Behind the front skirt of a delivery robot, a depth camera looks forward and 39° upward, and this part holds it to the base plate. Take the robot's centre line, y to the rear from its middle, and height from the floor. The plate's top is at 101 mm, with M4 threads at x ±36, y −195. The camera is 90 × 25 × 25 mm and weighs 72 g; the centre of its back is at y −212.8, height 180.6, with two M3 threads 45 mm apart. A wheel 125 mm across and 43 mm wide turns right between the two plate screws, its axle at y −175 and height 62.5. The part must stay behind y −240 and below 205 mm. Make 1,500 a year.

The camera is light, so what matters is holding its angle and missing the wheel. A single strip of 3 mm 5052 aluminium, laser-cut and bent twice, does both.

The foot lies on the plate. The web rises at y −223 to a knee at about 166 mm, and from there the strip leans back by 39° to lie flat on the camera's back. Two 3.4 mm holes take its screws.

I make the strip 90 mm wide, as wide as the camera, so that it can straddle the wheel. A 48 mm gap splits the foot into two feet of 21 mm and leaves 2.5 mm beside the wheel. The gap runs 14 mm up the web as well. At the web the wheel's rim reaches about 104 mm, and the arch stands at 115. Each foot has one 4.5 mm hole.

The model, in CadQuery:

```python
"""Lower camera bracket."""

import math
import cadquery as cq

FACET_TILT = 39
FACET_AT = (0, -239.2, 202)
NOSE_WHEEL_Y = -175
NOSE_WELL = (48, 118)
PLATE_Z = 95
PLATE_T = 6
PLATE_TOP = PLATE_Z + PLATE_T
CAMERA, CAMERA_HOLES, BRACKET_T = (90, 25, 25), 45, 3
LOWER_CAMERA_IN = 9
LOWER_CAMERA_SCREW = (36, -195)
CAMERA_ARCH = 14  # the lower camera's bracket straddles the nose wheel
CLEAR = {3: 3.4, 4: 4.5, 5: 5.5, 6: 6.6, 8: 9}  # clearance holes
SIDES = (1, -1)


def sin(a):
    return math.sin(math.radians(a))


def cos(a):
    return math.cos(math.radians(a))


FACET = cq.Plane(origin=FACET_AT, xDir=(1, 0, 0), normal=(0, -cos(FACET_TILT), sin(FACET_TILT)))
LOWER_CAMERA_FIX = [(s * LOWER_CAMERA_SCREW[0], LOWER_CAMERA_SCREW[1]) for s in SIDES]
LOWER_CAMERA = cq.Workplane(FACET).workplane(offset=-LOWER_CAMERA_IN).plane

knee, top = (LOWER_CAMERA.toWorldCoords((0, v, -CAMERA[2] - BRACKET_T / 2)) for v in (-18, CAMERA[1] / 2))

# Middle line of the sheet in (y, z), and the way to its outer face at each point
path = [
    (LOWER_CAMERA_SCREW[1] + 8, PLATE_TOP + BRACKET_T / 2),
    (knee.y, PLATE_TOP + BRACKET_T / 2),
    (knee.y, knee.z),
    (top.y, top.z),
]
mitres = [
    (0, -1),
    (-1, -1),
    (-1, math.tan(math.radians(FACET_TILT / 2))),
    (-cos(FACET_TILT), sin(FACET_TILT)),
]
outer, inner = (
    [(y + s * my * BRACKET_T / 2, z + s * mz * BRACKET_T / 2) for (y, z), (my, mz) in zip(path, mitres)]
    for s in SIDES
)

# Bent sheet, with an inside radius of its thickness
bracket = cq.Workplane("YZ").polyline(outer + inner[::-1]).close().extrude(CAMERA[0] / 2, both=True)
for corners, radius in ((inner[1:3], BRACKET_T), (outer[1:3], 2 * BRACKET_T)):
    for y, z in corners:
        bracket = bracket.edges(cq.selectors.NearestToPointSelector((0, y, z))).fillet(radius)

# Camera holes
bracket = bracket.cut(
    cq.Workplane(LOWER_CAMERA)
    .workplane(offset=-CAMERA[2] - BRACKET_T - 1)
    .pushPoints([(s * CAMERA_HOLES / 2, 0) for s in SIDES])
    .circle(CLEAR[3] / 2)
    .extrude(BRACKET_T + 2)
)

# Screw holes to the plate
bracket = bracket.cut(
    cq.Workplane("XY", origin=(0, 0, PLATE_TOP))
    .pushPoints(LOWER_CAMERA_FIX)
    .circle(CLEAR[4] / 2)
    .extrude(BRACKET_T)
)

# Arch over the nose wheel
bracket = bracket.cut(
    cq.Workplane("XY", origin=(0, NOSE_WHEEL_Y, PLATE_TOP))
    .rect(*NOSE_WELL)
    .extrude(CAMERA_ARCH)
)

result = bracket
```
